- A lit recess in the back of a robot's waist that also holds its key switch. 50 a year.
- Datum: the robot's upright axis, heights from the floor, angles from straight back.
- Cover: 3 mm skin, outer radius 222 at height 477, facing 11.6° downward, curved to a radius of 370 from top to bottom. Opening 318 wide at 503, 276 at 459, its corners rounded 8 above and 50 below. Six screw holes at 511: ±8°, ±23°, ±36°.
- Shelf above: underside at 520; screws at radius 205, 0° and ±32°.
- Light tray behind: face at radius 174, screws at 512, ±14° and ±41°. LEDs 17 apart, 2 high; 44 apart across the middle, to clear the key switch.
- Two floor sensors, 40 × 17 × 12, hang from the recess's roof at ±28°, radius 213, each with an M3 thread and a lead needing 7 mm.
- Key switch at 0°, height 477: 16 mm thread, 14 over its flats, 14 long, nut 2.5. It must not turn or stand out of the cover.
- Light should look even.

Lighting, sensors, switch and shelf all meet here, so I print one piece in PA12, which lets light through where it is thin.

It is a trough behind the opening, 22 mm deep, with walls and floor of 1.5 mm. The floor is the glowing face. It stands about 22 mm from the LEDs, more than their 17 mm spacing, which helps to blend the dots. Across the middle the gap is 44 mm, though: from that row alone, the face just above and below the key switch gets less than half the direct light that it gets elsewhere at the same heights, and doesn't look even. So I'm asking the light tray's designer for two more LEDs of the same kind at 0°, one above the switch at height 505 and one below it at 469. An LED's direct light goes by g²/(g² + d²)², where g is its gap to the face and d the distance aside. If the face level with the row gets 100%, row and new LED together give 23% + 33% = 56% above the switch, at height 499, and 19% + 61% = 80% below it, at 464. Away from the switch both heights get 48%, so no dark patch is left. A 2 mm flange reaches 7 mm behind the cover's edge.

Above the trough runs a solid rail, 16 mm high, up to the shelf. It takes the cover's six small screws, the three from the shelf and those of the floor sensors, whose leads leave through 7 mm holes. Four 8 mm pillars reach back to the light tray.

The key switch needs more than 1.5 mm of nylon, so it gets a seat 26 mm across and 6 mm thick. Its 16.2 mm hole has two flats, 14.2 mm apart, that keep the barrel from turning.

The model, in FreeCAD:

```python
"""Rear diffuser.

Drawn about the robot's upright axis with heights from the floor, but at the robot's front, facing -y:
a half turn about z takes it to its place at the back.
"""

import math
import FreeCAD as App
import Part
from FreeCAD import Vector

SIDES = (1, -1)
CLEAR = {3: 3.4, 4: 4.5, 5: 5.5, 6: 6.6, 8: 9}  # ISO 273 clearance holes
PILOT = {2.2: 1.7, 2.9: 2.3, 3.5: 2.8}  # for thread-forming screws in nylon
WALL = 3
BODY_R, BODY_WIDEST_Z, BODY_ARC = 234, 665, 1700
WAIST_Z, WAIST_ARC = 520, 370
NECK_Z = 299
LIGHT_TOP, LIGHT_LOW, LIGHT_W_TOP, LIGHT_W_LOW, LIGHT_DEPTH = 503, 459, 318, 276, 22
LIGHT_SCREW_Z, LIGHT_SCREW_AZIMUTHS = 511, (-36, -23, -8, 8, 23, 36)
LIGHT_TRAY_R = 174
LIGHT_PILLAR_D, LIGHT_PILLAR_Z, LIGHT_PILLAR_AZIMUTHS = 8, 512, (-41, -14, 14, 41)
LIGHT_RAIL_R, LIGHT_RAIL_AZIMUTHS = 205, (-32, 0, 32)
KEY_SWITCH_Z = 477
KEY_SWITCH_DEPTH = 20.5
KEY_SWITCH_SEAT = (26, 6)
KEY_SWITCH_FLATS = 14
CONTROL_D = 16
CONTROL_PLAY = 0.2
TAB_AZIMUTH, TAB_R, TAB_SIZE = 28, 213, (40, 17, 12)
TAB_WAY = 7  # for a floor sensor's lead
BAR = 20  # a length to spare, for blanks and cuts

# Centre (r, z) of the body's arc below the waist
WAIST_LEAN = math.asin((WAIST_Z - BODY_WIDEST_Z) / BODY_ARC)
WAIST_ARC_R = BODY_R - BODY_ARC + (BODY_ARC - WAIST_ARC) * math.cos(WAIST_LEAN)
WAIST_ARC_Z = BODY_WIDEST_Z + (BODY_ARC - WAIST_ARC) * math.sin(WAIST_LEAN)


def pegs(places, d, depth):
    """A cylinder under each place, along its -z."""
    peg = Part.makeCylinder(d / 2, depth, Vector(0, 0, -depth))
    return [peg.transformed(at.toMatrix()) for at in places]


def around(azimuth, r, z, tilt=0):
    """A place at a radius and height, tilted about its x, then turned about the upright axis."""
    turn = App.Placement(Vector(0, 0, 0), App.Rotation(Vector(0, 0, 1), azimuth))
    return turn * App.Placement(Vector(0, -r, z), App.Rotation(Vector(1, 0, 0), tilt))


def body_radius(z, depth=0):
    return WAIST_ARC_R + math.sqrt((WAIST_ARC - depth) ** 2 - (z - WAIST_ARC_Z) ** 2)


def body_lean(z):
    return math.degrees(math.asin((z - WAIST_ARC_Z) / WAIST_ARC))


def on_body(azimuth, z, depth=0):
    """A place at a depth under the skin, with its z outward and its y up."""
    skin = around(azimuth, body_radius(z), z, 90 - body_lean(z))
    return skin * App.Placement(Vector(0, 0, -depth), App.Rotation())


def body(depth):
    """All that lies deeper than depth under the skin, from the neck to past the waist."""
    low, high = NECK_Z, WAIST_Z + BAR
    start, middle, end = [Vector(0, body_radius(z, depth), z) for z in (low, (low + high) / 2, high)]
    skin = Part.Arc(start, middle, end).toShape()
    inside = Part.makePolygon([end, Vector(0, 0, high), Vector(0, 0, low), start])
    profile = Part.Face(Part.Wire([skin] + inside.Edges))
    return profile.revolve(Vector(0, 0, 0), Vector(0, 0, 1), 360)


def forward(outline, depth):
    """An outline drawn out through the front of the body, only from a depth outward."""
    return outline.extrude(Vector(0, -BODY_R, 0)).cut(body(depth))


def rounded(corners, grow=0):
    """A face with (x, z, radius) corners, counterclockwise as seen from the front, grown all round."""
    points = [Vector(x, -BAR, z) for x, z, _ in corners]
    arcs = []
    for i, (_, _, radius) in enumerate(corners):
        before = (points[i] - points[i - 1]).normalize()
        after = (points[(i + 1) % len(points)] - points[i]).normalize()
        n1 = Vector(before.z, 0, -before.x)
        n2 = Vector(after.z, 0, -after.x)
        centre = points[i] - (n1 + n2) * (radius / (1 + n1.dot(n2)))
        arcs.append([centre + n * (radius + grow) for n in (n1, (n1 + n2).normalize(), n2)])
    edges = []
    for i, arc in enumerate(arcs):
        edges.append(Part.LineSegment(arcs[i - 1][2], arc[0]).toShape())
        edges.append(Part.Arc(*arc).toShape())
    return Part.Face(Part.Wire(edges))


def patch(width, low, high, corner=4):
    x = width / 2
    return rounded([(-x, low, corner), (x, low, corner), (x, high, corner), (-x, high, corner)])


def light_outline(grow=0):
    return rounded([
        (-LIGHT_W_LOW / 2, LIGHT_LOW, 50),
        (LIGHT_W_LOW / 2, LIGHT_LOW, 50),
        (LIGHT_W_TOP / 2, LIGHT_TOP, 8),
        (-LIGHT_W_TOP / 2, LIGHT_TOP, 8),
    ], grow)


WAIST_SHELL_BORES = [on_body(a, LIGHT_SCREW_Z) for a in LIGHT_SCREW_AZIMUTHS]
RAIL_SPOTS = [around(a, LIGHT_RAIL_R, WAIST_Z) for a in LIGHT_RAIL_AZIMUTHS]
# On the lit face of the tray behind a waist light, with z inward
LIGHT_PILLARS = [around(a, LIGHT_TRAY_R, LIGHT_PILLAR_Z, -90) for a in LIGHT_PILLAR_AZIMUTHS]
TAB_AT = [around(s * TAB_AZIMUTH, TAB_R, WAIST_Z) for s in SIDES]
TAB_WAYS = [around(s * TAB_AZIMUTH, TAB_R, LIGHT_TOP - TAB_SIZE[2] / 2, 90) for s in SIDES]
KEY_SEAT_AT = on_body(0, KEY_SWITCH_Z, KEY_SWITCH_DEPTH)


def make_waist_diffuser():
    trough = forward(light_outline(7), WALL + 2)
    trough = trough.fuse(forward(light_outline(1.5), LIGHT_DEPTH + 1.5))
    trough = trough.fuse(forward(patch(LIGHT_W_LOW + 10, LIGHT_TOP + 1, WAIST_Z, 2), LIGHT_DEPTH + 7))  # rail under the shelf
    trough = trough.fuse(pegs(LIGHT_PILLARS, LIGHT_PILLAR_D, LIGHT_RAIL_R - LIGHT_TRAY_R)).removeSplitter()
    trough = trough.cut(forward(light_outline(), LIGHT_DEPTH))
    trough = trough.common(body(WALL)).removeSplitter()
    trough = trough.cut(pegs(LIGHT_PILLARS, PILOT[2.9], 9.5))
    trough = trough.cut(pegs(WAIST_SHELL_BORES, PILOT[2.2], 12))
    trough = trough.cut(pegs(RAIL_SPOTS, PILOT[3.5], 12))
    trough = trough.cut(pegs(TAB_AT, CLEAR[3], BAR))
    trough = trough.cut(pegs(TAB_AT, 6.5, WAIST_Z - LIGHT_TOP - 5))
    trough = trough.cut(pegs(TAB_WAYS, TAB_WAY, BAR))
    return trough


def key_barrel(depth, play=0):
    width = KEY_SWITCH_FLATS + play
    barrel = Part.makeCylinder((CONTROL_D + play) / 2, depth, Vector(0, 0, -depth))
    return barrel.common(Part.makeBox(width, BAR, depth, Vector(-width / 2, -BAR / 2, -depth)))


trough = make_waist_diffuser()
trough = trough.fuse(pegs([KEY_SEAT_AT], *KEY_SWITCH_SEAT)).removeSplitter()
trough = trough.cut(key_barrel(KEY_SWITCH_SEAT[1], CONTROL_PLAY).transformed(KEY_SEAT_AT.toMatrix()))

result = trough.removeSplitter()
Part.show(result)
```
